A demolition robot's track frame has two upright plates 88 mm apart with the wheels between them. The outer one is 6 mm thick and 124 high, and its long top edge needs stiffening against sideways knocks. The same piece must carry a cross plate that ties the two uprights together.

- Datum: the sprocket's axis. The upright's top edge is straight from 0 to 764 mm behind it, 62 mm above the axis.
- The cross plate lies on top from 216 to 588 mm. Its edge stops 8 mm short of the upright's inner face, and it is to be welded there.
- A bearing housing, 112 mm across, stands on the axis against the upright's inner face.
- The discs of the sprocket and of the idler, whose axis is 756 mm behind the datum, rise above the top edge. They turn 34 mm from the upright's inner face.
- The track's guide horns pass 24 mm above the top edge.
- Mud, rubble, wet.
- Two per machine, 100 a year.

An upright plate 6 mm thick is weak sideways: 124 x 6³/12 is only 2,200 mm⁴. A flat strip welded along its top edge as an inward flange cures that. At 26 x 6 mm the strip alone has 6 x 26³/12 = 8,800 mm⁴ in the weak direction. Welded on, with its middle 16 mm from the upright's, it brings the two together to 2,200 + 8,800 + 744 x 156/900 x 16² = 44,000 mm⁴.

The width also serves the cross plate. That plate stops 8 mm short of the upright, so it laps the strip by 18 mm and leaves an 8 mm ledge for the fillet weld. The strip's inner edge passes the discs of the sprocket and the idler with 8 mm to spare.

The strip is 700 mm long, from 33 to 733 mm behind the sprocket's axis. Both ends stay on the straight edge, and the front end clears the round bearing housing. Its top is flush with the upright, so the cross plate lies flat and the horns keep their room.

It is laser-cut S355 without holes, and is painted with the frame.

The model, in CadQuery:

```python
"""Outer cap. x = 0 lies 478 mm behind the sprocket's axis; z = 0 is the underside, 56 mm above that axis."""

import cadquery as cq

FRAME_T = 6
CAP_W, CAP_XS = 26, {"outer": (-445, 255), "inner": (-275, 255)}

x0, x1 = CAP_XS["outer"]

cap = (
    cq.Workplane("XY", origin=((x0 + x1) / 2, 0, 0))
    .rect(x1 - x0, CAP_W)
    .extrude(FRAME_T)
)

result = cap
```
